A robot arm over open tubes of solvent needs a lid that keeps drips off its belt and rail. The arm is a channel 50 wide and 25 high; x is from its middle, z from its underside, y from the wall behind. Blocks inside reach up to z 29. The front end is at y -196, and a taller block stands at y 19. The carriage that bears the arm starts at y 10, and its ledges rise to z 2 close beside the channel. The belt's two runs lie 5.4 to 6.7 mm either side of the middle.

A post 13 wide with a round nose rises from the arm and travels between y -169.5 and -14.5. The column on it has its underside at z 31. A foot also travels along the right side, its inner face at x 27.5, between y -174 and -16. Service staff must be able to take the lid off without dismantling the column. It is wiped with acetonitrile. 100 a year.

Only 2 mm lie between the blocks and the column, so the lid is 1 mm stainless sheet, laser-cut and bent. It rests at z 29 and leaves 1 mm to the column. Stainless needs no paint that solvent could lift.

Two sides 29 high reach down to z 1 round the channel. They stand 50.4 apart, so that the lid slides: at 50, the channel's own width, a bent lid would bind along its whole length. They end at y 9.5, as at y 10 they would stand hard against the carriage's ledges. The foot still has 1.3 mm. The top has a slot 14 wide, half a millimetre clear of the post each side, starting at y -171. It runs out at the rear edge, so the lid slides off forwards past the column. Where the left screws draw the lid over by its 0.2 mm of play, the post keeps 0.3 mm and the foot 1.1.

The lid covers the rail but not the belt: both runs lie under the slot, which is open to 7 mm each side, and the post leaves no room to narrow it. Even at the post's own 13 mm it would bare them, so this lid misses the need to keep drips off the belt. The belt's designer is asked for a GT2 belt of the same size, 6 wide and 536 long, that its maker passes for acetonitrile. Such a belt would bear the drips but still be wetted, so the lead engineer must decide, before the lid is made, whether it will do or whether post and belt are to be laid out anew.

That open slot leaves two halves joined only at the front, so each needs its own hold. The left has screws at y -178 and -18. On the right the foot passes 1.3 mm from the sheet, and an M3 button head is 1.65 high. The single right-hand screw therefore sits at y -6, behind the foot's way, where it steadies the loose end.

The part in CadQuery (millimetres):

```python
"""Arm cover."""

import cadquery as cq

SIDES = (-1, 1)
CLEAR = {2: 2.4, 2.5: 2.9, 3: 3.4, 4: 4.5}
ARM_W = 52
ARM_H = 30
ARM_FRONT = -196
ARM_COVER_T, ARM_COVER_END, TOP_SLOT = 1, 9.5, (14, -171)  # ends 0.5 before the carriage's ledges
ARM_COVER_PLAY = 0.2  # on each side of the channel, so that the cover slides
ARM_COVER_SCREW_Y, ARM_COVER_SCREW_Z = ((-178, -18), (-6,)), 7  # on the left, and on the right behind the guide foot's way


half, t = ARM_W / 2 + ARM_COVER_PLAY, ARM_COVER_T
cover = (
    cq.Workplane("XY", origin=(0, ARM_FRONT, 1))
    .box(2 * half, ARM_COVER_END - ARM_FRONT, ARM_H - 1, centered=(True, False, False))
    .edges("|Y and >Z")
    .fillet(2 * t)
    .faces("<Z or <Y or >Y")
    .shell(-t)
)

slot_end = ARM_COVER_END + TOP_SLOT[0]  # open at the rear, so that the cover slides off past the column
cover = cover.cut(
    cq.Workplane("XY", origin=(0, 0, ARM_H - t))
    .center(0, (TOP_SLOT[1] + slot_end) / 2)
    .slot2D(slot_end - TOP_SLOT[1], TOP_SLOT[0], 90)
    .extrude(t)
)

# The slot parts the cover in two halves, so each side of the arm has its screws.
for s, row in zip(SIDES, ARM_COVER_SCREW_Y):
    cover = cover.cut(
        cq.Workplane("YZ", origin=(s * half, 0, 0))
        .pushPoints([(y, ARM_COVER_SCREW_Z) for y in row])
        .circle(CLEAR[3] / 2)
        .extrude(-s * t)
    )

result = cover
```
